We need 6,000 rear covers a year for a 110 mm square stepper motor; each centres the rear bearing on the stator and carries the electrical connection. From the stator face outwards, it registers in a 103 mm step 2 mm deep, lets a 17 x 40 x 12 bearing float from 5.6 to 17.6 mm with a shim and a 100 N spring behind it up to 21 mm, clears a winding and its board from 53 to 98.8 mm across up to 15 mm, with live pins at 36 mm radius, 6° either side of every 30°, and ends at 26 mm, where a cap with an 84.9 mm spigot and a flat gasket sits. It takes four M6 screws at (-28.5, 48.5) and rivet heads 1.8 mm high at (29.5, 48.5), each with its quarter turns, M4 cap screws on a 75 mm circle at 30, 150 and 270°, an M4 earth screw at (16.9, 24.8), M3 block screws at (25.3, 11.2) and (-22.3, -16.3), and a socket, 7.5 mm along the radius and 22.2 mm across it, that stands through at 30.5 mm and 105°; the bearing load is 410 N.

Everything turned on the stator side shares one chucking: face, 102.97 mm spigot and 40.01 mm bearing seat. The seat runs straight from 5 to 21 mm, so the bearing can slide on its spring.

The piece is an A380 die casting. Its back wall is about 4 mm, too thin for the M3 and M4 threads, so 9 mm bosses reach inwards to give them 8 mm. The M6 holes run right through the rim.

The socket gets a window of 9.6 x 24 mm, about 1 mm clear all round. It is cored from inside, so its draft leads the socket in as the cover goes on. Six ribs stiffen the back. They stand at 15° and every 60° from there, midway between pairs of live pins.

A ring 1.5 mm high, bored to 85 mm, centres the cap and gives its gasket a turned face.

The part in FreeCAD (millimetres):

```python
"""Rear bell."""

import FreeCAD as App
import Part
from FreeCAD import Vector
from math import cos, hypot, radians, sin, tan

FRAME = 110
FLUTE_DEPTH, FLUTE_R, FRAME_EDGE_R = 18, 9.5, 3
REAR_L = 26
TIE_ALONG, TIE_OUT = 28.5, 48.5
TIE_D = 6
DRAFT, CORE_DRAFT = 1, 2.5
STOCK = 0.5
CAST_R, SMALL_R, LEAD_IN = 1.5, 0.8, 0.4
SPIGOT_D = 102.97
SPIGOT_H = 1.8
ROOM_D = 100.4
REAR_ROOM_DEPTH = 22
REAR_HUB_AT = 5
HUB_WALL = 3.5
SEAT_BOTTOM = 21
SEAT_PLAY, SEAT_LAND, SEAT_RELIEF = 0.01, 3.5, 1.5  # H7 seats
RIBS, RIB_TURN, RIB_T, RIB_AT = 6, 15, 2.2, 15
POCKET_D, POCKET_ALONG = 8, 29.5
REAR_EDGE_R = 1.5
CAP_SEAT_D, CAP_SEAT_H = 92, 1.5
CAP_SEAT_BORE = 85
BOSS_D, BOSS_AT = 9, 18
CAP_TURN = -60
CAP_SCREW_CIRCLE, CAP_SCREW_COUNT, CAP_SCREW_TURN = 75, 3, -30
CAP_SCREW_D = 4
SOCKET_R = 30.5
SOCKET_ANGLE = 105
WINDOW_W, WINDOW_L, WINDOW_R = 9.6, 24, 2.5
REAR_BEARING = (17, 40, 12, 24.4)
BLOCK_X = 3
BLOCK_PITCH = 11
BLOCK_WAYS = 4
BLOCK_SCREW_D = 3
BLOCK_MOUNTS = [(BLOCK_X, side * (BLOCK_WAYS + 1) * BLOCK_PITCH / 2) for side in (-1, 1)]
EARTH_AT = (-13, 27)

Z_AXIS = Vector(0, 0, 1)


def polar(r, angle):
    return r * cos(radians(angle)), r * sin(radians(angle))


def turned(point, angle):
    x, y = point
    c, s = cos(radians(angle)), sin(radians(angle))
    return x * c - y * s, x * s + y * c


def lean(height, angle=CORE_DRAFT):
    """How far a drafted wall moves over its height."""
    return height * tan(radians(angle))


def pinwheel(along, out):
    return [turned((along, out), 90 * k) for k in range(4)]


REAR_TIES = pinwheel(-TIE_ALONG, TIE_OUT)
RIVETS = pinwheel(POCKET_ALONG, TIE_OUT)
CAP_SCREWS = [polar(CAP_SCREW_CIRCLE / 2, CAP_SCREW_TURN + k * 360 / CAP_SCREW_COUNT) for k in range(CAP_SCREW_COUNT)]
BELL_M4 = [turned(spot, CAP_TURN) for spot in (*CAP_SCREWS, EARTH_AT)]
BELL_M3 = [turned(spot, CAP_TURN) for spot in BLOCK_MOUNTS]


def figure(corners, z=None):
    """A closed wire through corners (u, v) or (u, v, radius), upright on XZ or level at height z."""
    corners = [(*corner, 0)[:3] for corner in corners]
    points = [Vector(u, 0, v) if z is None else Vector(u, v, z) for u, v, _ in corners]
    bends = []
    for k, point in enumerate(points):
        radius = corners[k][2]
        if not radius:
            bends.append((point, None, point))
            continue
        back = (points[k - 1] - point).normalize()
        ahead = (points[(k + 1) % len(points)] - point).normalize()
        half = back.getAngle(ahead) / 2
        middle = (back + ahead).normalize() * (radius / sin(half) - radius)
        bends.append((point + back * (radius / tan(half)), point + middle, point + ahead * (radius / tan(half))))
    edges = []
    for k, (start, middle, end) in enumerate(bends):
        edges.append(Part.LineSegment(bends[k - 1][2], start).toShape())
        if middle is not None:
            edges.append(Part.Arc(start, middle, end).toShape())
    return Part.Wire(edges)


def revolved(corners):
    """The solid that a figure sweeps round the Z axis."""
    return Part.Face(figure(corners)).revolve(Vector(0, 0, 0), Z_AXIS, 360)


def rectangle(width, length, z, radius=0):
    x, y = width / 2, length / 2
    return figure([(x, -y, radius), (x, y, radius), (-x, y, radius), (-x, -y, radius)], z)


def at_spots(shape, spots):
    return [shape.translated(Vector(x, y, 0)) for x, y in spots]


def frame_outline(z=0, inset=0):
    """The square with fluted corners that the stator and both bells share."""
    side = FRAME / 2 - inset
    flute = FRAME / 2 - FLUTE_DEPTH - inset
    quarter = [(side, -flute, FRAME_EDGE_R - inset), (side, flute, FRAME_EDGE_R - inset), (flute, flute, FLUTE_R + inset)]
    return figure([(*turned((x, y), 90 * k), r) for k in range(4) for x, y, r in quarter], z)


def core_pin(d, start, end):
    """A tapered blind pin of the die: d across at z = start, narrower and rounded at z = end."""
    return revolved([(0, start), (d / 2, start), (d / 2 - lean(abs(end - start)), end, SMALL_R), (0, end)])


def bell_room(depth, bearing, hub_at, bosses=()):
    """A bell's hollow as cast: round the end turns, between the ribs, and inside the hub."""
    wall, seat = ROOM_D / 2, bearing[1] / 2
    mouth, hub_end, bottom = -SPIGOT_H - STOCK, hub_at - STOCK, SEAT_BOTTOM - STOCK
    hub, bore, land = seat + HUB_WALL, seat - STOCK / 2, seat - SEAT_LAND
    room = revolved([(0, mouth), (wall, mouth), (wall - lean(depth - mouth), depth), (hub + lean(depth - hub_end), depth),
                     (hub, hub_end), (bore, hub_end), (bore - lean(bottom - hub_end), bottom, SMALL_R), (land, bottom),
                     (land - SEAT_RELIEF, SEAT_BOTTOM + SEAT_RELIEF, CAST_R), (0, SEAT_BOTTOM + SEAT_RELIEF)])

    spread = 2 * lean(depth - RIB_AT)
    rib = Part.makeLoft([rectangle(wall - seat - spread, RIB_T, RIB_AT),
                         rectangle(wall - seat, RIB_T + spread, depth)], True, True)
    rib.translate(Vector((seat + wall) / 2 + STOCK, 0, 0))
    room = room.cut([rib.rotated(Vector(0, 0, 0), Z_AXIS, RIB_TURN + k * 360 / RIBS) for k in range(RIBS)])

    def outside_hub(edge):
        return hypot(edge.CenterOfMass.x, edge.CenterOfMass.y) > seat

    room = room.makeFillet(CAST_R, [e for e in room.Edges
                                    if outside_hub(e) and RIB_AT + STOCK < e.CenterOfMass.z < depth - STOCK])
    room = room.makeFillet(SMALL_R, [e for e in room.Edges
                                     if outside_hub(e) and abs(e.CenterOfMass.z - depth) < 0.01])
    if bosses:
        top = BOSS_D / 2 - lean(depth - BOSS_AT, 2 * CORE_DRAFT)
        boss = revolved([(0, BOSS_AT), (top, BOSS_AT), (BOSS_D / 2, depth, CAST_R), (BOSS_D, depth + STOCK), (0, depth + STOCK)])
        room = room.cut(at_spots(boss, bosses))
    return room


def spigot_stock():
    outside = SPIGOT_D / 2 + STOCK
    return [(0, 0), (outside + lean(SPIGOT_H + STOCK), 0), (outside, -SPIGOT_H - STOCK), (0, -SPIGOT_H - STOCK)]


SPIGOT_CUT = [(SPIGOT_D / 2 - LEAD_IN, -SPIGOT_H), (SPIGOT_D / 2, LEAD_IN - SPIGOT_H), (SPIGOT_D / 2, 0), (FRAME, 0)]
CAP_SEAT_CUT = [(CAP_SEAT_BORE / 2 + LEAD_IN, REAR_L + CAP_SEAT_H), (CAP_SEAT_BORE / 2, REAR_L + CAP_SEAT_H - LEAD_IN),
                (CAP_SEAT_BORE / 2, REAR_L), (0, REAR_L)]


def seat_cut(bearing, hub_at):
    seat = (bearing[1] + SEAT_PLAY) / 2
    return [(seat + LEAD_IN, hub_at), (seat, hub_at + LEAD_IN), (seat, SEAT_BOTTOM), (0, SEAT_BOTTOM)]


def stator_side_cut(bearing, hub_at):
    """What the lathe takes from a bell in one chucking: stator face, spigot and bearing seat."""
    clear, between = -2 * SPIGOT_H, bearing[1] / 2 + 2 * HUB_WALL
    return [(0, clear), (FRAME, clear), *SPIGOT_CUT[::-1], (between, -SPIGOT_H), (between, hub_at), *seat_cut(bearing, hub_at)]


def socket_window():
    """Cored from inside, so that its draft leads the socket in."""
    height = REAR_L + STOCK - REAR_ROOM_DEPTH
    spread = lean(height, 2 * CORE_DRAFT)
    core = Part.makeLoft([rectangle(WINDOW_W + 2 * spread, WINDOW_L + 2 * spread, REAR_ROOM_DEPTH, WINDOW_R + spread),
                          rectangle(WINDOW_W, WINDOW_L, REAR_ROOM_DEPTH + height, WINDOW_R)], True, True)
    core.translate(Vector(SOCKET_R, 0, 0))
    return core.rotated(Vector(0, 0, 0), Z_AXIS, SOCKET_ANGLE)


def rear_casting():
    ring, middle = REAR_L + CAP_SEAT_H + STOCK, REAR_L / 2
    body = Part.makeLoft([frame_outline(-STOCK), frame_outline(REAR_L, lean(REAR_L + STOCK, DRAFT))], True, True)
    end_face = max(body.Faces, key=lambda f: f.CenterOfMass.z)
    body = body.makeFillet(REAR_EDGE_R, end_face.Edges)
    body = body.fuse(revolved(spigot_stock()))
    cap_seat = revolved([(0, middle), (ROOM_D / 2, middle), (ROOM_D / 2, REAR_L), (CAP_SEAT_D / 2, REAR_L, SMALL_R),
                         (CAP_SEAT_D / 2 - lean(ring - REAR_L, 2 * CORE_DRAFT), ring), (CAP_SEAT_BORE / 2 - STOCK, ring),
                         (CAP_SEAT_BORE / 2 - 2 * STOCK, REAR_L + STOCK, SMALL_R), (0, REAR_L + STOCK)])
    body = body.fuse(cap_seat).removeSplitter()
    body = body.cut(bell_room(REAR_ROOM_DEPTH, REAR_BEARING, REAR_HUB_AT, BELL_M4 + BELL_M3))
    body = body.cut(at_spots(core_pin(POCKET_D, -STOCK, REAR_ROOM_DEPTH), RIVETS))
    return body.cut(socket_window())


def countersunk_hole(d, depth):
    """A hole down from the rear face, with a 90 degree lead-in."""
    return revolved([(0, REAR_L - depth), (d / 2, REAR_L - depth), (d / 2, REAR_L - LEAD_IN),
                     (d / 2 + LEAD_IN, REAR_L), (0, REAR_L)])


part = rear_casting()
part = part.cut(revolved(stator_side_cut(REAR_BEARING, REAR_HUB_AT)))
top = REAR_L + CAP_SEAT_H
clear = top + CAP_SEAT_H
part = part.cut(revolved([(0, clear), (CAP_SEAT_D, clear), (CAP_SEAT_D, top), *CAP_SEAT_CUT]))
for spots, d, depth in ((REAR_TIES, TIE_D, REAR_L + SPIGOT_H),
                        (BELL_M4, CAP_SCREW_D, REAR_L - BOSS_AT),
                        (BELL_M3, BLOCK_SCREW_D, REAR_L - BOSS_AT)):
    part = part.cut(at_spots(countersunk_hole(d, depth), spots))

result = part
Part.show(result)
```
